Please design the cover of a wind turbine's generator. Rain falls on it. Heights in mm from the stator's middle.

- Lower half: a metal land, 134 to 137 across, meets the cover at +1, with a gasket outside it. Four M5 screws come up at radius 74 and end at 25.4.
- Stator: 134 across, top at 15, at times 1 higher. It centres the cover. Coil heads: radius 47 to 63.5, up to 27.
- Magnet rotor: rim from radius 34 to 44, up to 15; hollow inside that down to 7.5.
- Bearing 6204, 47 across, 13.5 to 27.5: must slide lengthwise under a wave washer 2.2 high. In storms it pushes sideways with 2.1 kN.
- Lip seal, 40 across and 7 high, on a 25 sleeve, pressed in from above.
- Turning screw ends sweep at 36, outside radius 33; the hub turns at 40.

We build 4,000 a year.

The cover has to line up the upper bearing with a stator it can only slide over. All its seats are therefore machined in one A380 die casting, which is powder coated outside.

The stator bore is 134.05 mm, 0.05 mm free, and ends at 16 mm, so a stack 1 mm too high still lets the halves close. The bearing bore is 47.02 mm, and the ring can float under its washer. Its boss dips into the hollow rotor. The wall round the ring is 4 mm, and eight sloping ribs pass the 2.1 kN on to the top, stopping short of the coil heads.

Rain shapes the outside. The seal's seat is 6.8 mm deep, so the 7 mm seal stands 0.2 mm proud and water runs off. The screw lugs are closed on top, and their threads give the M5 screws 9.4 mm of grip. The drum's top lies 3 mm under the sweeping screw ends.

The boss is cast hollow. Solid, it would be 55 mm across and 26.5 mm thick beside 4 mm walls, and would shrink into pores just where the bearing and seal seats are cut. It has a core from below, 46 mm across at the mouth, and one from above, 39 mm across, each ending 0.5 mm short of its shoulder, with a 33 mm hole between them. With 2° of draft, that leaves 0.5 to 1.1 mm a side to machine, from cast walls of 4.5 to 5.7 mm.

CAD program (CadQuery, mm):

```python
"""Upper housing."""

import math
import cadquery as cq

EDGE = 0.5
SEAM_GAP = 2  # the gasket shows in it
DRUM_D, DRUM_HALF, DRUM_WALL = 145, 33, 4
DRAFT_OUT, DRAFT_IN = 1, 2
LUGS, LUG_R, LUG_D, LUG_ANGLE = 4, 74, 11, -14
LUG_THREAD, LUG_THREAD_Z, LUG_THREAD_DEPTH, LUG_CORE_D = 5, 16, 11, 6.5  # the upper lugs are cored and tapped blind from the seam, out of the rain
NOSE_D = 49.5
NOSE_TOP = 38.5
CASE_RIBS, CASE_RIB_T, CASE_RIB_R, CASE_RIB_H = 8, 3, 46, 14
CAST_STOCK, CAST_RADIUS, SEAT_LEAD = 0.5, 1, 0.25
BEARING_D = 47
BEARING_W = 14
BEARING_BOSS_D = 55
UPPER_BEARING_Z = 13.5
WAVE_H = 2.2
SEAL_D = 40
SEAL_W = 7
SEAL_SHOULDER_D = 34
SEAL_PROUD = 0.2  # its back stands over the nose, so that water runs off it
FLOOR = DRUM_HALF - DRUM_WALL
STATOR_D = 134
STACK = 30
STATOR_ROOM_Z = STACK / 2 + 1  # the upper half clears a stack that is two sheets too high
RING_PLAY = 0.02
SLIP = 0.05
SLEEVE_Z = UPPER_BEARING_Z + BEARING_W
UPPER_BOSS_Z = 12
UPPER_SHOULDER_Z, SEAL_Z = SLEEVE_Z + WAVE_H, NOSE_TOP + SEAL_PROUD - SEAL_W
PITCH = {3: 0.5, 4: 0.7, 5: 0.8, 6: 1, 10: 1.5, 16: 2}  # coarse threads, ISO 261


def lean(height, angle):
    return height * math.tan(math.radians(angle))


def polar(r, angle):
    return cq.Vector(r * math.cos(math.radians(angle)), r * math.sin(math.radians(angle)))


def turned(*points):
    """A half section of (r, z) points, revolved about Z."""
    return cq.Workplane("XZ").polyline(points).close().revolve(360, (0, 0, 0), (0, 1, 0))


def ring_of(tool, r, count, start):
    """Copies of a tool, turned about Z."""
    return cq.Workplane("XY").polarArray(r, start, 360, count).eachpoint(lambda loc: tool.val().moved(loc))


def drilled_depth(thread, depth):
    """To the point of the tap drill, whose lips go three pitches past the thread."""
    return depth + 3 * PITCH[thread] + lean((thread - PITCH[thread]) / 2, 31)


def tapped(thread, depth):
    """A blind tapped hole, from z = 0 down."""
    core, lips = (thread - PITCH[thread]) / 2, depth + 3 * PITCH[thread]
    return turned((0, 0), (thread / 2, 0), (thread / 2, -depth), (core, -depth), (core, -lips), (0, -drilled_depth(thread, depth)))


def housing_room(boss_tip):
    """The ring-shaped room in a housing half, round the bearing boss and its ribs."""
    inside, start = STATOR_D / 2 - CAST_STOCK, BEARING_BOSS_D / 2 - 1
    room = turned((0, 0), (inside, 0), (inside - lean(FLOOR, DRAFT_IN), FLOOR), (BEARING_BOSS_D / 2 + lean(FLOOR - boss_tip, DRAFT_IN), FLOOR),
                  (BEARING_BOSS_D / 2, boss_tip), (0, boss_tip))
    length = CASE_RIB_R - start + 2
    slope = (
        cq.Workplane("XZ")
        .polyline([(start, FLOOR - CASE_RIB_H), (CASE_RIB_R + 3, FLOOR - CASE_RIB_H), (CASE_RIB_R + 3, FLOOR + 0.5), (CASE_RIB_R, FLOOR + 0.5)])
        .close()
        .extrude(CASE_RIB_T, both=True)
    )
    brace = (
        cq.Workplane(cq.Plane((0, 0, FLOOR + 1), (1, 0, 0), (0, 0, -1)))
        .moveTo(start + length / 2, 0)
        .rect(length, CASE_RIB_T + 1)
        .extrude(CASE_RIB_H + 1, taper=DRAFT_IN)
        .cut(slope)
    )

    def is_ridge(edge):
        """The edges of the floor, and those of the ribs along the boss, without the boss's seam line."""
        c = edge.Center()
        on_boss = math.hypot(c.x, c.y) < BEARING_BOSS_D / 2 + 2 and abs(c.y) > 1
        return c.z > FLOOR - 0.01 or (c.z > FLOOR - CASE_RIB_H and on_boss)

    room = room.cut(ring_of(brace, 0, CASE_RIBS, 180 / CASE_RIBS))
    return room.edges().filter(is_ridge).fillet(CAST_RADIUS)


def drum_outline(z):
    """The drum with its screw lugs, at the seam."""
    r, lug, web = DRUM_D / 2, LUG_D / 2, 3
    turn = math.degrees(math.acos(((r + web) ** 2 + LUG_R ** 2 - (lug + web) ** 2) / (2 * (r + web) * LUG_R)))
    first = polar(r, LUG_ANGLE + turn)
    outline = cq.Workplane("XY", origin=(0, 0, z)).moveTo(first.x, first.y)
    for i in range(1, LUGS + 1):
        angle = LUG_ANGLE + i * 360 / LUGS
        centre = polar(LUG_R, angle)
        near, far = (centre + (polar(r + web, a) - centre) * (lug / (lug + web)) for a in (angle - turn, angle + turn))
        outline = (
            outline.threePointArc(polar(r, angle - 180 / LUGS), polar(r, angle - turn))
            .tangentArcPoint(near, relative=False)
            .threePointArc(polar(LUG_R + lug, angle), far)
            .tangentArcPoint(polar(r, angle + turn), relative=False)
        )
    return outline.close()


def housing_half(nose, boss_tip):
    """What both die castings share, closed side up: drum, screw lugs, nose and room."""
    rim = SEAM_GAP / 2
    spigot = (
        cq.Workplane("XY", origin=(0, 0, DRUM_HALF))
        .circle(NOSE_D / 2 + lean(nose - DRUM_HALF, DRAFT_IN))
        .extrude(nose - DRUM_HALF, taper=DRAFT_IN)
    )
    return (
        drum_outline(rim)
        .extrude(DRUM_HALF - rim, taper=DRAFT_OUT)
        .faces(">Z")
        .edges()
        .fillet(1.2)
        .union(spigot)
        .edges("%CIRCLE")
        .filter(lambda e: abs(e.radius() - NOSE_D / 2) < 1 and abs(e.Center().z - DRUM_HALF) < 0.01)
        .fillet(1.5)
        .cut(housing_room(boss_tip))
    )


def seat(d, mouth, end, lead=EDGE, island=0):
    """A bore from its mouth to its shoulder, with a lead-in; what lies within the island's radius stays."""
    way = math.copysign(1, end - mouth)
    return turned((island, mouth), (d / 2 + lead, mouth), (d / 2, mouth + 2 * lead * way), (d / 2, end), (island, end))


def boss_core():
    """Cored from below and from above, to the stock of the seats: a solid boss would shrink into pores there."""
    bearing, seal, hole = (d / 2 - CAST_STOCK for d in (BEARING_D, SEAL_D, SEAL_SHOULDER_D))
    low, high = UPPER_SHOULDER_Z - CAST_STOCK, SEAL_Z + CAST_STOCK
    return turned((0, UPPER_BOSS_Z), (bearing, UPPER_BOSS_Z), (bearing - lean(low - UPPER_BOSS_Z, DRAFT_IN), low), (hole, low),
                  (hole, high), (seal - lean(NOSE_TOP - high, DRAFT_IN), high), (seal, NOSE_TOP), (0, NOSE_TOP))


def upper_casting():
    rim = SEAM_GAP / 2
    deep = LUG_THREAD_Z - rim
    core = turned((0, rim), (LUG_CORE_D / 2, rim), (LUG_CORE_D / 2 - lean(deep, DRAFT_IN), LUG_THREAD_Z), (0, LUG_THREAD_Z))
    return housing_half(NOSE_TOP, UPPER_BOSS_Z).cut(boss_core()).cut(ring_of(core, LUG_R, LUGS, LUG_ANGLE))


thread = tapped(LUG_THREAD, LUG_THREAD_DEPTH).rotate((0, 0, 0), (1, 0, 0), 180).translate((0, 0, LUG_THREAD_Z))

housing = (
    upper_casting()
    .cut(seat(STATOR_D + SLIP, SEAM_GAP / 2, STATOR_ROOM_Z, SEAT_LEAD, CASE_RIB_R))  # slides over the stator, which centres it
    .cut(seat(BEARING_D + RING_PLAY, UPPER_BOSS_Z, UPPER_SHOULDER_Z))  # 47 H7: this ring floats
    .cut(seat(SEAL_D, NOSE_TOP, SEAL_Z, SEAT_LEAD))  # 40 H8, DIN 3760
    .cut(cq.Workplane("XY").circle(SEAL_SHOULDER_D / 2).extrude(NOSE_TOP + 1))
    .cut(ring_of(thread, LUG_R, LUGS, LUG_ANGLE))
)

result = housing
```
